Link from a robot's elbow to its wrist. Distances run forward from the elbow's axis; heights from this part's centreline.

- Elbow flange on the left: 50 mm pilot; six M8 screws and four 8 mm dowels on an 80 mm circle. The screws enter from the right. They clamp a 112 mm long aluminium channel, which is bonded in behind the flange and carries their pull to all four walls.
- Wrist: axis at 450 mm, 30 mm low. Its body is fitted to this part from 260 to 394 mm. M6 screws from below at 275 and 380, 12 mm either side; M8 from each side at 275, 310, 345 and 380, 13 mm low.
- The wrist's motor, 44 mm wide, lies along this part and needs shelter. Its plug, at 212 mm and 22 mm high, is joined by hand from the right.
- On top: 24 mm grommet at 160, M4 cable mount at 290, camera bracket with four M3 screws round 358.
- Peak loads: 423 N·m at the elbow, 766 N·m of twist.
- 60 a year, outdoors.

Twist governs, and the motor wants shelter, so this is a closed tube with the motor inside. A 50.8 × 101.6 × 3.2 mm box in aluminium 6061-T6 is 44.4 mm wide inside, just enough for the 44 mm motor. Extruded tube can vary by more than the 0.4 mm to spare, so it is measured first. The channel behind the flange is 44.1 mm across and needs room for its adhesive, so none under 44.2 mm inside is used. It is sawn to 456 mm, machined and anodised. Away from openings the twist makes 766,000 / (2 × 47.6 × 98.4 × 3.2) = 26 MPa.

The plug needs an opening for a finger. I make it round, 50 mm across, as square corners would concentrate the stress. I estimate 200 MPa at its rim and 290 at one corner of the wrist end; yield is 240, so it needs a load test.

The dowels take 423 / (4 × 0.04) = 2.6 kN each, or 103 MPa on the wall. Six 17 mm holes in the right wall let the flange's screws in. M3 threads beside these holes and beside the opening take thin covers.

CAD program (build123d, mm):

```python
"""Forearm. The origin lies on the elbow's axis, in the tube's middle; forward is -Y, right is +X, up is +Z."""

from collections import namedtuple
from math import acos, atan, cos, degrees, radians, sin, tan
from build123d import *

X, Y, Z = Vector(1, 0, 0), Vector(0, 1, 0), Vector(0, 0, 1)
SIDES = (-1, 1)
CENTRE = [(0, 0)]
CLEAR = {3: 3.4, 4: 4.5, 5: 5.5, 6: 6.6, 8: 9, 10: 11}  # ISO 273, medium
LEAD_IN = 0.5
SLIP, SHIM = 0.02, 0.5  # play of a seat that slides or is bonded; a shim as drawn


def polar(radius, angle, about=(0, 0)):
    return about[0] + radius * cos(radians(angle)), about[1] + radius * sin(radians(angle))


def circle(diameter, count, start=0):
    return [polar(diameter / 2, start + 360 * k / count) for k in range(count)]


def grid(us, vs):
    return [(u, v) for u in us for v in vs]


def spot(origin, z=Z, x=None):
    """A place whose Z, and X if given, point the given ways."""
    return Plane(origin, x_dir=x if x is not None else Y if abs(z.X) > 0.9 else X, z_dir=z).location


def on(way, level, points=CENTRE):
    """Places on the face that looks along way and lies at level; the points give the other two coordinates."""
    k = [abs(c) for c in way].index(1)
    return [spot((*p[:k], level, *p[k:]), way) for p in points]


SIDE_T = 10
TRAY_T = 4
WORM_RATIO = 40
WORM_QUOTIENT = 12
HELIX = degrees(atan(1 / WORM_QUOTIENT))  # under 5 degrees: at rest the worm locks itself
DOWEL_D = 8
DOWEL_ANGLES = (60, 120, 240, 300)
END_SPIGOT = 4
ENCODER_ROOM = 9


class Gearbox(namedtuple("Gearbox", "module half cover reach radius room face hub way bearing seal nut key worm_bearing screw corner cap adapter shaft splines flange bolts bolt pilot motor tail wheel_shim worm_shim")):
    """half, cover: half the housing's width and a cover's thickness; reach: half the worm box; way: the shaft's bore; shaft, splines: the motor's serration; tail: what the ring nut has more."""

    centres = property(lambda g: g.module * (WORM_RATIO + WORM_QUOTIENT) / 2)
    axial_module = property(lambda g: g.module / cos(radians(HELIX)))
    worm_d = property(lambda g: round(2 * g.centres - WORM_RATIO * g.axial_module, 2))
    side = property(lambda g: g.half + g.cover)
    seat = property(lambda g: g.hub + g.bearing[2])
    output = property(lambda g: g.side + 1 + g.flange[1])
    nut_length = property(lambda g: g.side + ENCODER_ROOM + g.tail - g.seat)
    cover_screws = property(lambda g: [polar((g.radius + g.room / 2) / 2, a) for a in (-30, 30, 90, 150, 210)])
    end_screws = property(lambda g: grid((-g.corner, g.corner), (-g.corner, g.corner)))
    flange_screws = property(lambda g: circle(g.bolts, 6, 30))
    flange_dowels = property(lambda g: [polar(g.bolts / 2, a) for a in DOWEL_ANGLES])
    grip = property(lambda g: (g.adapter + END_SPIGOT - 3) / 2)  # of each shaft in the coupling
    head_y = property(lambda g: g.seal[0] / 2 + 16)
    head_screws = property(lambda g: grid((-12, 12), (g.head_y,)))


MEDIUM = Gearbox(module=2.5, half=27, cover=10, reach=48, radius=66, room=108, face=22, hub=13, way=22, bearing=(40, 68, 19), seal=(45, 55, 4), nut=35, key=(12, 8, 25),
                 worm_bearing=(17, 40, 12), screw=5, corner=21.5, cap=7, adapter=15, shaft=14, splines=31, flange=(96, 10), bolts=80, bolt=8, pilot=50, motor=(52, 52, 115), tail=0,
                 wheel_shim=(40, 50, SHIM), worm_shim=(28, 40, SHIM))
TURRET_T = 15
FOREARM, WRIST_DROP = 450, 30
UPPER_TUBE, FORE_TUBE = (60, 100, 5), (50.8, 101.6, 3.2)  # the second is 2 x 4 x 1/8 inch
ARM_HEEL = 62
ACCESS_D = 17
ACCESS_SCREWS = [(-54, 0), (54, 0)]
FORE_MOUTH = 56
TAIL_TOP = -29
TAIL_ROWS = (-175, -140, -105, -70)
TAIL_SCREWS, TAIL_SIDE_SCREWS = grid(TAIL_ROWS[::3], (-12, 12)), grid(TAIL_ROWS, (TAIL_TOP + 12,))
FORE_COVER, FORE_WINDOW, FORE_WINDOW_D = -195, [(-212, 8)], 50  # a finger hole at the wrist motor's plug, round so that the tube bears its twist
DOME_Y = 92
DOME_BLOCK = 26
DOME_SCREWS = grid((-14, 14), (-9, 9))
CLAMP_H = 33
TIES = {
    "Left hull side": [spot((SIDE_T, y, z), X) for y, z in ((160, 145), (-90, 150), (-200, 170), (-310, 170), (-80, 310), (130, 310), (340, 310))],
    "Right hull side": [spot((0, y, z), -X) for y, z in ((-90, 150), (160, 145), (400, 145), (480, 160))],
    "Board tray": [spot((x, y, TRAY_T), Z, Y) for x, y in ((0, -190), (0, -125))],
    "Front deck": [spot((x, y, 0), -Z, Y) for x, y in ((100, -130), (150, -400), (150, -200))],
    "Turret plate": [spot((98, -12, TURRET_T), Z, Y)],
    "Upper arm": [spot((-UPPER_TUBE[0] / 2, y, z), -X, Z) for y, z in ((18, 180), (30, 255))],
    "Forearm": [spot((0, -290, FORE_TUBE[1] / 2), Z, Y)],
    "Dome bracket": [spot((36, 0, DOME_BLOCK), Z, X)],
    "Extension head": [spot((x, 88, -16), Y, X) for x in (42, -48)],
    "Upper clamp": [spot((-32, -26, -CLAMP_H), -Z, X)],
    "Screw case": [spot((64, 58, -250), -X, Z)],
}
FORE_GROMMET = [(0, -160)]
CUT = Mode.SUBTRACT


def outline(*corners):
    """A polygon; a third number rounds that corner."""
    if sum(a[0] * b[1] - a[1] * b[0] for a, b in zip(corners, corners[1:] + corners[:1])) < 0:
        corners = corners[::-1]
    points, ends, edges = [Vector(*c[:2]) for c in corners], [], []
    for k, (point, corner) in enumerate(zip(points, corners)):
        ends.append((point, point))
        if len(corner) > 2 and corner[2]:
            back, ahead = (points[k - 1] - point).normalized(), (points[(k + 1) % len(points)] - point).normalized()
            half = acos(back.dot(ahead)) / 2
            ends[-1] = point + back * (corner[2] / tan(half)), point + ahead * (corner[2] / tan(half))
            edges.append(Edge.make_three_point_arc(ends[-1][0], point + (back + ahead).normalized() * (corner[2] / sin(half) - corner[2]), ends[-1][1]))
    edges += [Edge.make_line(a, b) for (_, a), (b, _) in zip(ends, ends[1:] + ends[:1]) if a != b]
    return Face(Wire(edges))


def rect(u0, u1, v0, v1, radius=0):
    return outline((u0, v0, radius), (u1, v0, radius), (u1, v1, radius), (u0, v1, radius))


def pad(sketch, start, end, axis=Z, mode=Mode.ADD):
    """Extrudes a sketch along an axis; the sketch is drawn in the other two coordinates."""
    plane = Plane.YZ.offset(start) if axis is X else Plane.XZ.offset(-start) if axis is Y else Plane.XY.offset(start)
    extrude(plane * sketch, amount=end - start, dir=axis, mode=mode)


def stepped_holes(places, *steps):
    """Cuts a hole of (diameter, depth) corners at each place."""
    section = outline((0, 0), *[(diameter / 2, -depth) for diameter, depth in steps], (0, -steps[-1][1]))
    with Locations(*places):
        add(Solid.revolve(Plane.XZ * section, 360, Axis.Z), mode=CUT)


def holes(places, diameter, depth, lead_in=0):
    stepped_holes(places, (diameter + 2 * lead_in, 0), (diameter, lead_in), (diameter, depth))


def box_tube(section, start, end, axis=Z):
    width, depth, wall = section
    pad(rect(-width / 2, width / 2, -depth / 2, depth / 2, 2), start, end, axis)
    pad(rect(wall - width / 2, width / 2 - wall, wall - depth / 2, depth / 2 - wall), start, end, axis, CUT)


GROMMET_HOLE = 24
FORE_SIDE_SCREWS = [place for s in SIDES for place in on(X * s, s * FORE_TUBE[0] / 2, [(-FOREARM - u, -WRIST_DROP - v) for u, v in TAIL_SIDE_SCREWS])]

half, top, wall = FORE_TUBE[0] / 2, FORE_TUBE[1] / 2, FORE_TUBE[2]
with BuildPart() as piece:
    box_tube(FORE_TUBE, FORE_MOUTH - FOREARM, ARM_HEEL, Y)
    holes(on(-X, -half), MEDIUM.pilot, wall, LEAD_IN)
    holes(on(-X, -half, circle(MEDIUM.bolts, 6)), CLEAR[8], wall)
    holes(on(-X, -half, [(y, z) for z, y in MEDIUM.flange_dowels]), DOWEL_D + SLIP, wall)
    holes(on(X, half, circle(MEDIUM.bolts, 6)), ACCESS_D, wall)
    holes(on(X, half, FORE_WINDOW), FORE_WINDOW_D, wall)
    holes(on(X, half, ACCESS_SCREWS + [(FORE_COVER + y, z) for y, z in ACCESS_SCREWS]), 3, wall)
    holes(TIES["Forearm"], 4, wall)
    holes(on(-Z, -top, [(x, -FOREARM - y) for y, x in TAIL_SCREWS]), CLEAR[6], wall)
    holes(FORE_SIDE_SCREWS, CLEAR[8], wall)
    holes(on(Z, top, [(x, y + DOME_Y - FOREARM) for x, y in DOME_SCREWS]), 3, wall)
    holes(on(Z, top, FORE_GROMMET), GROMMET_HOLE, wall)

result = piece.part
```
